Close the open end of a landing skid on a crop-spraying drone, so that mud stays out and the cut carbon edge can't scratch hands or floors. The skid is a level tube, 16 mm outside and 14 mm inside, with its axis 16 mm above the ground. A foam cushion round it starts 12 mm from the end, which is the datum. The cap meets grass, stones, sun and washing water. It must stay on through landings yet come off by hand. We need 6,000 a year.

Rubber can hold by its own stretch, so the cap needs no glue or screw. EPDM stands sun, water and wear outdoors, and a simple pressed shape, parted at the mouth, is enough.

The bore is 15.6 mm on a 16 mm tube, a stretch of 0.4 mm that grips and still lets a hand pull it off. It covers 11 mm of the tube, which stops 1 mm short of the cushion. The wall there is 1.7 mm. The closed end is 3 mm thick, as it takes the knocks and lies against the sharp edge. Its outer edge is rounded by 2 mm so that it slides over grass. At 19 mm across, the cap stays 6.5 mm clear of level ground.

The part in CadQuery (millimetres):

```python
"""Skid cap. z = 0 is the end of the skid."""

import cadquery as cq

STRETCH = 0.4  # rubber and foam on a tube
SKID_D = 16
SKID_CAP_D, SKID_CAP_L, SKID_CAP_END = 19, 14, 3

r, bore, mouth = SKID_CAP_D / 2, (SKID_D - STRETCH) / 2, SKID_CAP_END - SKID_CAP_L

result = (
    cq.Workplane("XY", origin=(0, 0, mouth))
    .circle(r)
    .extrude(SKID_CAP_L)
    .faces(">Z")
    .edges()
    .fillet(2)
    .faces("<Z")
    .workplane()
    .hole(2 * bore, -mouth)
)
```
